Sensor head of a robot arm: one part has to hold a camera, a circuit board and a tool flange on the face of a pan servo. Ten a year. Distances are ahead of the servo's face; heights are from the middle of its screws.

- Servo face: M2.5 threads, 20 mm apart in height and 16 mm across.
- Tool flange: 40 mm across, centred 23 mm ahead, its upper face at -19 mm. Its 20 mm bore leaves room for the heads of the camera's screws, 19.7 mm over both. Four M3 screws come up through it, 10 mm apart fore and aft and 30.5 mm across.
- Camera: a 23 mm cube with 7 mm of lens in front, looking forward. Its underside has two M3 threads 14 mm apart across, 23 mm ahead. It needs room behind for its lead.
- Board: 36 mm long and 40 mm wide, centred 23 mm ahead, on top. Its M3 screws are 28 by 32 mm apart.
- A hand of up to 2.7 kg hangs from the flange, with its centre of mass up to 46 mm below the flange's upper face. The head can tip until it points straight down.

Three things sit at three levels, so I use a U on its side: a web on the servo and two shelves reaching forward. It is laser-cut from 2 mm 5052-H32 and folded twice. The flange and board go outside the shelves, and the camera stands between them, where 34 mm of height leaves 11 above it.

Both shelves reach 43 mm ahead, which is just the flange's front edge (23 + 20). At 44 mm wide they stand 2 mm past flange and board on each side. The camera's back is 11.5 mm ahead, so 9.5 mm remain behind it for the lead.

With the head tipped down, the hand's 26.5 N acts up to 51 mm from the lower bend. Over 44 x 2² / 6 = 29 mm³ that is 46 MPa, far below the sheet's yield.

Sheet this thin holds no good M3 thread. The flange and board therefore get 4.2 mm holes for clinched nuts and standoffs, while servo and camera have their own threads and need only clearance holes.

The model, in FreeCAD:

```python
"""Head frame. A U whose web lies on z = 0; the upper shelf is at +x."""

import math
import FreeCAD as App
import Part
from FreeCAD import Vector

CLEAR = {2: 2.4, 2.5: 2.9, 3: 3.4, 4: 4.5, 5: 5.5, 6: 6.6}
CLINCH_HOLE = 4.2  # for self-clinching nuts and standoffs M3
SHEET = 2
CAMERA_SCREWS = 14
SENSOR_BOARD = (40, 36)
BOARD_EDGE = 4
PAN_SERVO = dict(across=32, length=51, along=39.5, nose=14, horn=20.5, pcd=14, feet=(16, 20), socket=24)  # the bus goes on from its spare socket to a hand
HEAD_W, HEAD_L, HEAD_H = 44, 40, 38
TOOL_AT = 23
TOOL_FLANGE = dict(outside=40, thickness=6, pcd=31.5, bore=20, dowel=5, screws=(30.5, 10))  # ISO 9409-1-31.5-4-M5
X = Vector(1, 0, 0)
Z = Vector(0, 0, 1)


def corners(dx, dy, centre=(0, 0)):
    return [(centre[0] + i * dx / 2, centre[1] + j * dy / 2) for i in (1, -1) for j in (1, -1)]


def pair(dx, dy, centre=(0, 0)):
    return [(centre[0] + i * dx / 2, centre[1] + i * dy / 2) for i in (1, -1)]


def top(z):
    return App.Placement(Vector(0, 0, z), App.Rotation())


def holes(shape, face, points, d, depth):
    """Holes into the face that lies on this plane."""
    inward = face.Rotation.multVec(Vector(0, 0, -1))
    return shape.cut([Part.makeCylinder(d / 2, depth, face.multVec(Vector(x, y, 0)), inward) for x, y in points])


def facing(origin, normal, x_dir):
    return App.Placement(origin, App.Rotation(x_dir, normal.cross(x_dir), normal, "ZXY"))


def fold(root, out, width, height, t):
    """A right-angle flange with an inside radius of t. root: the middle of the line where the flat ends, on the sheet's
    outer face; out: the way that the flat was going; height: outside, from that face."""
    across = out.cross(Z)
    start = root - across * (width / 2)
    k = math.sqrt(0.5)

    def at(x, z):
        return start + out * x + Z * z

    edges = [
        Part.Arc(at(0, 0), at(2 * t * k, 2 * t * (1 - k)), at(2 * t, 2 * t)).toShape(),
        *Part.makePolygon([at(2 * t, 2 * t), at(2 * t, height), at(t, height), at(t, 2 * t)]).Edges,
        Part.Arc(at(t, 2 * t), at(t * k, t * (2 - k)), at(0, t)).toShape(),
        Part.makeLine(at(0, t), at(0, 0)),
    ]
    return Part.Face(Part.Wire(edges)).extrude(across * width)


def board_holes(size, centre=(0, 0)):
    return corners(size[0] - 2 * BOARD_EDGE, size[1] - 2 * BOARD_EDGE, centre)


HEAD_BOARD_AT = HEAD_L - SENSOR_BOARD[1] / 2 + 1

web = HEAD_H - 4 * SHEET
frame = Part.makeBox(web, HEAD_W, SHEET, Vector(-web / 2, -HEAD_W / 2, 0))
for side in (1, -1):
    frame = frame.fuse(fold(Vector(side * (HEAD_H / 2 - 2 * SHEET), 0, 0), X * side, HEAD_W, HEAD_L + 3, SHEET))
frame = frame.removeSplitter()
frame = holes(frame, top(SHEET), corners(*PAN_SERVO["feet"][::-1]), CLEAR[2.5], SHEET)
upper, lower = facing(Vector(HEAD_H / 2, 0, 0), X, Z), facing(Vector(-HEAD_H / 2, 0, 0), -X, Z)
frame = holes(frame, upper, board_holes(SENSOR_BOARD[::-1], (HEAD_BOARD_AT, 0)), CLINCH_HOLE, SHEET)
frame = holes(frame, lower, pair(0, CAMERA_SCREWS, (TOOL_AT, 0)), CLEAR[3], SHEET)
frame = holes(frame, lower, corners(*TOOL_FLANGE["screws"][::-1], (TOOL_AT, 0)), CLINCH_HOLE, SHEET)

result = frame
Part.show(result)
```
